Every step ends with a prosthetic knee swinging straight. Two small buffers in its head must soften that blow before metal meets metal.

Each buffer sits in a pocket with rounded ends, 14 mm long, 8.2 mm wide and 3.5 mm deep, with a 1 mm radius round its floor. The pocket's centre is 28.4 mm ahead of the knee axis and opens downward, so the buffer must stay in by itself. A flat face on the housing comes up against it. First touch should be at 0.5 mm from the pocket's mouth; the metal faces then close that gap over the last 0.9° and take the full load.

The wearer should feel a rising resistance with no knock. Temperatures run from -10 to +45 °C, and the knee gets wet. With two per leg, the yearly need is 6,000.

Rubber hardly changes volume, so a solid block in a closed pocket would act like a hard stop. It needs somewhere to go.

I mould the buffer in NBR of 90 Shore A, 4 mm thick: 3.5 mm in the pocket and 0.5 mm proud. Two 3.5 mm holes run through it, 5.8 mm apart, on the centres of the round ends. Its rubber fills 86.8 mm² x 4 mm = 347 mm³, less 16 mm³ at the rounded edges, so 331 mm³, and the pocket holds about 343 mm³. The holes have therefore all but closed when metal meets metal, and resistance climbs steeply just before that point.

The outline is 0.3 mm larger than the pocket in both directions. Buffer and pocket can each be off by 0.1 mm, so an outline only 0.1 mm larger could end up 0.1 mm loose, and the buffer would drop out. With 0.3 mm, at least 0.1 mm of grip is left at room temperature, which keeps the buffer in without glue, and it can still be pulled out and replaced. At -10 °C the rubber has shrunk by under 0.05 mm more than the pocket, so it still grips.

The outer edge of both faces is rounded to 1 mm, so the buffer fits either way up. A square edge would meet the radius round the pocket's floor, which could hold the buffer up to 1 mm further out, so that it would touch too early.

The shape has no undercut, so a simple two-plate mould, parted at half height, makes it.

The part in CadQuery (millimetres):

```python
"""Extension stop. The origin lies on the pocket's centre; z = 0 is the free face, 0.5 mm below the pocket's mouth."""

import cadquery as cq

STOP_POCKET = (14, 8.2)
STOP_TIGHT = 0.3
STOP_EDGE = 1  # clears the radius round the pocket's floor
STOP_HOLE = 3.5
STOP_T = 4

stop = (
    cq.Workplane("XY")
    .slot2D(*(size + STOP_TIGHT for size in STOP_POCKET))
    .extrude(STOP_T)
    .faces("<Z or >Z")
    .edges()
    .fillet(STOP_EDGE)
    .faces(">Z")
    .workplane()
    .rarray(STOP_POCKET[0] - STOP_POCKET[1], 1, 2, 1)
    .hole(STOP_HOLE)
)

result = stop
```
